Behind the 0.5 mm plastic lens of a mains-powered motion sensor, something must back the lens's top edge, carry the housing's gasket across the open window, and keep a 12 mm finger from the live boards if the lens is broken. Heights count from the housing's seam and depths from its aiming ball's centre: the housing is 77 wide and bowed to 48 mm in front, its window runs round the front and ends 18.5 mm forward on either side, the lens's inner face lies 2.1 mm inside that outline with its top at −1.2, and the power board's underside is at −5. The sensing board's front face stands 22.8 mm forward, with its detector at −15 on the centreline and a photocell 14.2 to one side at −27, both of which must see out; trimmers and the pegs through them reach up to −32.4, the floor's fence ends at −39.2, and 100,000 are made a year.

This is an insulating wall as much as a support, so it is moulded in flame-retardant polycarbonate.

A flange 1.2 mm thick lies on the lens's top edge and completes the rim for the gasket. From it a band goes down behind the lens, 2.7 mm inside the housing's outline, which leaves 0.6 mm for sealant. At −8.3 a tray closes the space below the power board, with 3.3 mm of room for wires.

From the tray's back edge a shield, 1.6 mm thick at the top and 1.0 at the foot, drops to the floor's fence, 6.7 mm in front of the sensing board. It has two openings: 12 by 7 mm for the detector, set 1.5 mm below its centre, and a 5 mm hole for the photocell. Neither lets a 12 mm finger through, nor does the 11 mm of open window behind the shield on either side. The shield's foot is notched up to −31.7, to pass over the trimmers.

The mould parts on the flange, and one slide from the front cores both openings.

CAD program (CadQuery, mm):

```python
"""Lens carrier. A band behind the lens, whose flange carries the shell gasket across the window; its tray and shield wall off both boards"""

from math import radians, sqrt, tan
import cadquery as cq

SENSOR_W, SENSOR_BACK, SENSOR_FRONT, BOW_R, CORNER_R = 77, -4.5, -48, 95, 13
FRAME_H = 44
FLOOR_T = 2
DRAFT = 1
SILL_Z, WINDOW_Y, FLOOR_Z = -36, -18.5, FLOOR_T - FRAME_H
LENS_END = -12.5
LENS_BED = 1.55
FENCE_H = 2.8
CARRIER_IN, CARRIER_T, CARRIER_END, TRAY_Z, SHIELD_Y, SHIELD_T = 2.7, 1.2, 2.5, -8.3, -29.5, 1.6
SENSING_W = 43
DETECTOR, PHOTOCELL = (0, -15), (14.2, -27)  # on the sensing board
POT_Z = FLOOR_Z + 3
POT_T = 4.5


def slope(angle):
    return tan(radians(angle))


def plan(inset, z=0):
    """The sensor's outline from above, moved in by inset: flat sides and a bowed front."""
    w, back = SENSOR_W / 2 - inset, SENSOR_BACK - inset
    # the corner arcs keep their centres at every inset
    bow_y = SENSOR_FRONT + BOW_R
    corner_x = SENSOR_W / 2 - CORNER_R
    drop = sqrt((BOW_R - CORNER_R) ** 2 - corner_x**2)
    reach = (BOW_R - inset) / (BOW_R - CORNER_R)
    x, y = corner_x * reach, bow_y - drop * reach
    return (
        cq.Workplane("XY", origin=(0, 0, z))
        .moveTo(-w, back)
        .lineTo(-w, bow_y - drop)
        .tangentArcPoint((-x, y), relative=False)
        .threePointArc((0, SENSOR_FRONT + inset), (x, y))
        .tangentArcPoint((w, bow_y - drop), relative=False)
        .lineTo(w, back)
        .close()
        .val()
    )


def tub(inset, z):
    """The plan drawn from the parting to the height z, with draft."""
    end = plan(inset + abs(z) * slope(DRAFT), z)
    return cq.Workplane(obj=cq.Solid.makeLoft([plan(inset), end], True))


def lens_window(gap=0.0):
    """What the frame leaves open for the lens."""
    return (
        cq.Workplane("YZ")
        .polyline([(WINDOW_Y - gap, 0), (SENSOR_FRONT - 5, 0), (SENSOR_FRONT - 5, SILL_Z), (WINDOW_Y - gap - 1, SILL_Z)])
        .close()
        .extrude(SENSOR_W, both=True)
    )


def lens_edge(grow=0.0):
    """What lies within the lens's foot and its two ends, seen from the side."""
    end, foot = LENS_END + grow, FLOOR_Z + LENS_BED - grow
    return (
        cq.Workplane("YZ")
        .polyline([(end, 0), (SENSOR_FRONT - 5, 0), (SENSOR_FRONT - 5, foot), (end + foot * slope(0.55), foot)])
        .close()
        .extrude(SENSOR_W, both=True)
    )


def eyes(length):
    """The openings for the detector and the photocell, forward from the back of the carrier's shield."""
    back = cq.Workplane("XZ", origin=(0, SHIELD_Y, 0))
    detector = back.center(DETECTOR[0], DETECTOR[1] - 1.5).rect(12, 7).extrude(length).edges("|Y").fillet(1.5)
    photocell = cq.Workplane("XZ", origin=(0, SHIELD_Y, 0)).center(*PHOTOCELL).circle(2.5).extrude(length)
    return detector.union(photocell)


foot, front, under = FLOOR_Z + FENCE_H, SENSOR_FRONT - 5, TRAY_Z - CARRIER_T
lean, notch = (under - foot) * slope(0.55), POT_Z + POT_T + 2.8
notch_w = SENSING_W / 2 - 1
notch_top = notch_w - (notch - foot) / slope(87)

# over the trimmers
trimmer_notch = (
    cq.Workplane("XZ")
    .polyline([(-notch_w, foot), (notch_w, foot), (notch_top, notch), (-notch_top, notch)])
    .close()
    .extrude(-front)
)
shield = (
    cq.Workplane("YZ")
    .polyline([
        (front, TRAY_Z),
        (front, under),
        (SHIELD_Y - SHIELD_T, under),
        (SHIELD_Y - SHIELD_T + lean, foot),
        (SHIELD_Y - lean, foot),
        (SHIELD_Y, TRAY_Z),
    ])
    .close()
    .extrude(SENSOR_W, both=True)
    .cut(trimmer_notch)
    .cut(eyes(SHIELD_T + 1))
)
carrier = (
    tub(0, -CARRIER_T)
    .intersect(lens_window(0.2))
    .union(tub(CARRIER_IN, TRAY_Z))
    .cut(tub(CARRIER_IN + CARRIER_T, TRAY_Z))
    .intersect(lens_edge(-CARRIER_END))
    .union(shield.intersect(tub(CARRIER_IN, FLOOR_Z)))
)

result = carrier
```
